Cover the 230 V controls on the flat, earthed steel top of a ceiling fan unit. The cover comes off for service. From a datum point on that top, in mm:

- Parts to enclose: x ±58, y -68 to 83.7.
- Four metal posts with M3 threads, 29 high, at x ±53, y 0 and 65.
- Rotary switch: axis at x 0, y -24, shoulder 29 high, with an M10 bush. Its 3 mm peg at y -14 must take the knob's torque.
- Dial plate on the cover, centred on the switch: 2.2 mm screws from below, 60.3 apart along x.
- Mains inlet: faces +y at the back of a recess, x ±27, from y 55 outward.  The recess stays open above and behind for the plug.
- Tray wall: x 71.

Air reaches 40 °C and 80% humidity; nothing may shed. 3,000 a year, without press tools.

Live parts call for a closed, earthed cover. It is folded from 1 mm galvanised steel DX51D, laser cut, with no press tool and no paint. Four M3 screws through 3.6 mm holes clamp it to the metal posts, which tie it to the earthed housing.

At 120 x 170 mm it leaves 1 mm beside the enclosed parts and 0.3 mm behind them. The top rests on the 29 mm posts, so a height of 30 mm brings the walls down to the housing. The walls meet at the corners with gaps of 0.3 mm.

A notch 54 x 30 mm, cut through top and rear wall, leaves the plug's recess free. The switch's bush passes a 10.5 mm hole, and its peg sits in one of 3.3 mm, so the sheet takes the torque. Two 2.8 mm holes pass the dial plate's screws. Three 2.5 mm vent holes and a vent slot lie in front of the notch.

The model, in build123d:

```python
"""Control box."""

from build123d import *

T = 1
RELIEF, SEAM = 2.5, 0.3
CLEAR = {2.2: 2.8, 3: 3.6, 4: 4.8, 5: 5.8, 6: 7, 10: 10.5}
L = 1175
BOX_L, BOX_W, BOX_H = 120, 170, 30
NOTCH_L, NOTCH_W = 54, 30
LID_SCREWS = [(x, y) for x in (-53, 53) for y in (0, 65)]
VENT_D, VENT_Y, VENT_X, SLOT_X, SLOT_L = 2.5, 51.5, (-29, -18, -7), 11, 13
DIAL_Y = -24
FACE_PITCH = 60.3
BUSH_D = 10
PEG_D = 3
PEG_Y = 10
UP = (Align.CENTER, Align.CENTER, Align.MIN)


def folded(plane, corners, width, middle=0, t=T, radius=None):
    """A bent strip of sheet, from its outside corners in the plane, counter-clockwise."""
    with BuildPart() as strip:
        with BuildSketch(plane.offset(middle)):
            add(bent_section(corners, t, radius or t))
        extrude(amount=width / 2, both=True)
    return strip.part


def bent_section(corners, t, radius):
    with BuildSketch() as section:
        with BuildLine():
            Polyline(*corners)
            offset(amount=t, side=Side.LEFT, kind=Kind.INTERSECTION)
        make_face()
        for corner in corners[1:-1]:
            fillet(section.vertices().sort_by_distance(corner)[1], radius)
            fillet(section.vertices().sort_by_distance(corner)[0], radius + t)
    return section.sketch


def pan(length, width, depth, t=T):
    """A sheet with its outer face on z = 0 and four flanges folded down."""
    with BuildPart() as sheet:
        for plane, a, b in ((Plane.XZ, length, width), (Plane.YZ, width, length)):
            add(folded(plane, [(a / 2, -depth), (a / 2, 0), (-a / 2, 0), (-a / 2, -depth)], b - 2 * RELIEF * t, t=t))
    return sheet.part


def pierce(plane, places, d):
    """Round holes through all, square to the plane, in the piece being built."""
    with BuildSketch(plane) as holes:
        with Locations(*places):
            Circle(d / 2)
    extrude(holes.sketch, amount=L, both=True, mode=Mode.SUBTRACT)


with BuildPart() as box:
    with Locations((0, 0, BOX_H)):
        add(pan(BOX_L, BOX_W, BOX_H))
    with BuildSketch():  # closed corners
        with GridLocations(0, BOX_W - T, 1, 2):
            Rectangle(BOX_L, T)
        with GridLocations(BOX_L - T, 0, 2, 1):
            Rectangle(T, BOX_W - 2 * (T + SEAM))
    extrude(amount=BOX_H - RELIEF)
    with Locations((0, BOX_W / 2)):
        Box(NOTCH_L, 2 * NOTCH_W, BOX_H, align=UP, mode=Mode.SUBTRACT)
    pierce(Plane.XY, LID_SCREWS, CLEAR[3])
    pierce(Plane.XY, [(x, DIAL_Y) for x in (-FACE_PITCH / 2, FACE_PITCH / 2)], CLEAR[2.2])
    pierce(Plane.XY, [(0, DIAL_Y)], CLEAR[BUSH_D])
    pierce(Plane.XY, [(0, DIAL_Y + PEG_Y)], PEG_D + SEAM)
    pierce(Plane.XY, [(x, VENT_Y) for x in VENT_X], VENT_D)
    with BuildSketch(Plane.XY.offset(BOX_H)), Locations((SLOT_X, VENT_Y)):
        SlotOverall(SLOT_L, VENT_D)
    extrude(amount=-T, mode=Mode.SUBTRACT)

result = box.part
```
